A harness cord pulls a small lock lever in a prosthetic elbow. The stud is where it pulls, and a return spring pushes on the same stud.

Measure from the lever's face, outward:
- Lever: 2.28 mm thick, with a 2.98 mm hole.
- Cord: 0.8 mm braid, looped round the stud, centred at 1.6 mm; up to 25 N, sideways.
- Spring leg: 0.8 mm wire, centred at 5.6 mm, up to 5 N.
- A fixed wall stands at 7.7 mm, and the stud swings past it.

Neither cord nor leg may wander along the stud. The place is greased, but sweat gets in. Make 1,500 a year.

Both loads are small: 25 x 1.6 + 5 x 5.6 = 68 N mm at the lever's face, or 26 MPa in a 3 mm spigot. Free-cutting 303 stainless is strong enough and resists sweat. It is turned from bar in one go, spigot outward.

The spigot is as long as the lever is thick, and 0.02 mm over its hole, so it presses in. A chamfer leads it, and the 4.5 mm body gives it a shoulder. Two grooves, 1.1 mm wide and 2.8 mm at the root, lie at the cord and at the leg. At 0.85 mm deep, they take in the full 0.8 mm of either. A 0.8 mm land closes the outer groove. The top ends 7 mm above the lever, 0.7 mm short of the wall.

Sharp edges on the cord's groove would fray the braid, which is pulled and swung there at up to 25 N. So both are rounded by 0.2 mm and left free of burrs; the 0.65 mm of straight wall below still holds the cord.

The model, in CadQuery:

```python
"""Cable stud. Z runs outward from the spigot's end, so the lever's face, from which the brief measures, is at z = 2.28."""

import math
import cadquery as cq

ANCHOR_D = 5
ANCHOR_R = 20.5
ANCHOR_ANGLE = 29
LEVER_Y = 9
LEVER_T = 2.28
CABLE_ARM = 23
CABLE_ANGLE = 239.2
CABLE_Y = 12.9


def polar(r, angle, centre=(0, 0)):
    return (centre[0] + r * math.cos(math.radians(angle)), centre[1] + r * math.sin(math.radians(angle)))


def bearing(a, b):
    """The direction from a to b, in degrees."""
    return math.degrees(math.atan2(b[1] - a[1], b[0] - a[0]))


def tangent(a, b):
    """The straight run from wheel a to wheel b, each (centre, radius; minus if passed clockwise): its heading."""
    span = math.dist(a[0], b[0])
    return bearing(a[0], b[0]) - math.degrees(math.asin((b[1] - a[1]) / span))


def groove(low, high, root_d, top_d):
    return [(top_d / 2, low), (root_d / 2, low), (root_d / 2, high), (top_d / 2, high)]


ANCHOR = polar(ANCHOR_R, ANCHOR_ANGLE)

LEVER_SPRING_D, LEVER_COIL_R, LEVER_SPRING_Y = 0.8, 9.7, 15
ANCHOR_GROOVE = (LEVER_SPRING_Y - 0.55, LEVER_SPRING_Y + 0.55, ANCHOR_D - 1.4)  # seat of the lever spring's leg
CABLE_STUD = polar(CABLE_ARM, CABLE_ANGLE)


def spigot(d):
    """The end of a stud that is pressed into the lever; it begins at z = 0."""
    return [(d / 2 - 0.25, 0), (d / 2, 0.4), (d / 2, LEVER_T)]


STUD_GROOVE_D = 2.8
CORD_EDGE_R = 0.2  # both edges of the cord's groove are rounded and free of burrs, to spare the braid


def lever_spring_rise():
    """The lever spring's rise along its coil, from behind the anchor pin to behind the cable stud."""
    d, coil = LEVER_SPRING_D, ((0, 0), -LEVER_COIL_R)
    come = tangent((ANCHOR, (ANCHOR_GROOVE[2] + d) / 2), coil)
    go = tangent(coil, (CABLE_STUD, (STUD_GROOVE_D + d) / 2))
    return (d + 0.1) * (720 + (come - go) % 360) / 360


STUD_GROOVES = [(y - LEVER_Y - 0.55, y - LEVER_Y + 0.55, STUD_GROOVE_D) for y in (CABLE_Y, round(LEVER_SPRING_Y + lever_spring_rise(), 1))]
STUD_TOP = STUD_GROOVES[1][1] + 0.8
CABLE_STUD_OUTSIDE = [*spigot(3), (2.25, LEVER_T), *(p for g in STUD_GROOVES for p in groove(*g, 4.5)), (2.25, STUD_TOP)]
outline = [(0, 0), *CABLE_STUD_OUTSIDE, (0, STUD_TOP)]

low, high, _ = STUD_GROOVES[0]

result = (
    cq.Workplane("XZ")
    .polyline(outline)
    .close()
    .revolve(360, (0, 0, 0), (0, 1, 0))
    .edges("%CIRCLE")
    .filter(lambda e: e.radius() > 2 and low - 0.1 < e.Center().z < high + 0.1)
    .fillet(CORD_EDGE_R)
)
```
